When a painting robot's elbow overruns its range at full speed, a steel lug runs into this pad, which has to take 40 J with a peak force under 15 kN. It lies at the end of a curved pocket in the arm: about the elbow axis the pocket spans 55.5 to 68.5 mm radius, is 17 mm deep, and ends in a flat wall with 4.5 mm corner radii, 25° beyond the place where the lug's face stands at the range's end. The pocket has an inner wall only in its deepest 4 mm. Above that it is open to the reducer on the same axis: over the first 8 mm of depth stands the casing, which turns with the lug and has 56.5 mm radius, and below it the carrier, which is fixed to the arm and has 47 mm. The screw heads on the casing's flange pass 2 mm above the pocket's open mouth. The lug covers 57 to 67 mm radius, reaches to 1 mm from the pocket's floor, and may not touch the pad in normal work; grease may reach it, each arm has one at either end, and 400 are needed a year.

Taking 40 J in 7 mm puts 40/0.007 = 5.7 kN on average on a face of 10 × 16 mm, or 36 MPa. That is too much for soft rubber, so I use hard polyurethane, 70 Shore D. It is milled from sheet, since 400 small blocks don't pay for a mould.

The block fills 24° of the 25°, and the lug meets it 1° past the range. At mid radius that is 26 mm of length. Squeezed 7 mm, or 27%, it takes the 40 J at a peak of about 2 × 40/0.007 = 11.4 kN.

It spans 57 to 68 mm radius and the pocket's full depth of 17 mm. Polyurethane changes shape but hardly volume, so it needs room for the 7 × 10 × 16 mm = 1.1 cm³ that the lug pushes aside. Toward the axis it has 0.5 mm to the casing over 8 mm of depth, 10 mm to the carrier over the next 5 mm, and 1.5 mm to the pocket's wall over the last 4 mm. Along the 19 mm that are left of the squeezed block, that is about 1.0 cm³. The 2 mm between the pocket's mouth and the screw heads add 2 × 11 × 19 mm = 0.4 cm³, which makes 1.4 cm³ in all. Glue holds the block in place, clear of the lug and the turning casing. The rear corners are rounded 4.5 mm to seat against the end wall. The struck end has only 0.5 mm, so the lug's whole face bears. Turned over, the same block fits the other end.

The model, in CadQuery:

```python
"""Elbow bumper."""

import math
import cadquery as cq

LEAD = 0.5  # corner radius of the struck end
FLANGE, SCREW = 14, 5
INNER, REACH, HEIGHT = 57, 67, 23
BUMPER_ANGLE = 24
TRACK_CORNER = 4.5


def polar(r, angle):
    return r * math.cos(math.radians(angle)), r * math.sin(math.radians(angle))


# From the reducer's seat: a bumper's top, clear of the flange's screws, and the floor, clear of the lug.
top = FLANGE + SCREW + 2
floor = FLANGE + HEIGHT + 1

# About the reducer's axis; the lug meets its -y end.
outer = REACH + 1
half = BUMPER_ANGLE / 2

result = (
    cq.Workplane("XY")
    .moveTo(*polar(INNER, -half))
    .lineTo(*polar(outer, -half))
    .threePointArc(polar(outer, 0), polar(outer, half))
    .lineTo(*polar(INNER, half))
    .threePointArc(polar(INNER, 0), polar(INNER, -half))
    .close()
    .extrude(floor - top)
    .edges("|Z")
    .filter(lambda e: e.Center().y < 0)
    .fillet(LEAD)
    .edges("|Z")
    .filter(lambda e: e.Center().y > 0)
    .fillet(TRACK_CORNER)
)
```
